We need the shaft that joins a pair of parking struts under a self-balancing robot and turns them through 70°. Measure x from the robot's middle.
- Bushes of 16.12 bore support it at x ±182 to ±192, and two plates with 16.5 holes steady it at ±28 to ±36.
- A crank with a 16.05 bore sits at x 0 to 12. Its 6 mm pin is at x 6, tilted 15° from vertical. With the struts down, its link holds them both by an upward pull 64 mm from the shaft's axis.
- A strut hub with a 16.05 bore starts at each ±192.3. Its 5 mm pin is at ±210, tilted 5° the other way.
- The strut's tube crosses the hub from ±222 outward, so the shaft must end before it.

Each strut's foot can take 300 N, 208 mm to the side of the shaft's axis and at x ±284, on both struts at once. The place is dry and indoors. We use 200 a year.

Each foot load twists its half of the shaft with 300 × 0.208 = 62 N m, and bends it at the bush's outer face with 300 × 0.092 = 28 N m. In a solid 16 mm bar that is 78 MPa of shear and 69 MPa of bending. The cross holes weaken it further: at the 6 mm one the nominal shear is about 115 MPa. The link holds both twists, so it pulls there with 125 / 0.064 = 1950 N. The plates' play leaves part of that pull to the bushes, and the shaft bends by up to 45 N m, which is about 300 MPa beside the hole. Together that makes some 360 MPa, before the hole's own stress peak. Mild steel would yield, which is why I choose 42CrMo4, quenched and tempered: it yields at 750 MPa or more.

Bright bar already fits the 16.05 bores, so the shaft is only sawn to 436 mm, cross-reamed and blackened. Its ends at ±218 stop 4 mm short of the strut tubes and leave nearly 26 mm inside each hub. The crank's hole is turned 20° from the other two, which sets the crank's angle to the struts without any adjustment. There are no steps, keyways or threads.

The part in FreeCAD (millimetres):

```python
"""Cross shaft."""

import FreeCAD as App
import Part
from FreeCAD import Vector

PARK_D = 16
CRANK_RISE = 15
CRANK_T = 12
STRUT_LEAN = 5
SHAFT_HALF = 218
STRUT_PIN_X = 210
X = Vector(1, 0, 0)
Z = Vector(0, 0, 1)


def posts(points, way, d, length):
    """Cylinders that start at the points and run that way."""
    return [Part.makeCylinder(d / 2, length, p, way) for p in points]


def make_cross_shaft():
    shaft = Part.makeCylinder(PARK_D / 2, 2 * SHAFT_HALF, Vector(-SHAFT_HALF, 0, 0), X)
    way = App.Rotation(X, -STRUT_LEAN).multVec(Z)
    holes = posts([X * (s * STRUT_PIN_X) + way * PARK_D for s in (1, -1)], -way, 5, 2 * PARK_D)
    way = App.Rotation(X, CRANK_RISE).multVec(Z)
    holes += posts([X * (CRANK_T / 2) + way * PARK_D], -way, 6, 2 * PARK_D)
    return shaft.cut(holes)


result = make_cross_shaft()
Part.show(result)
```
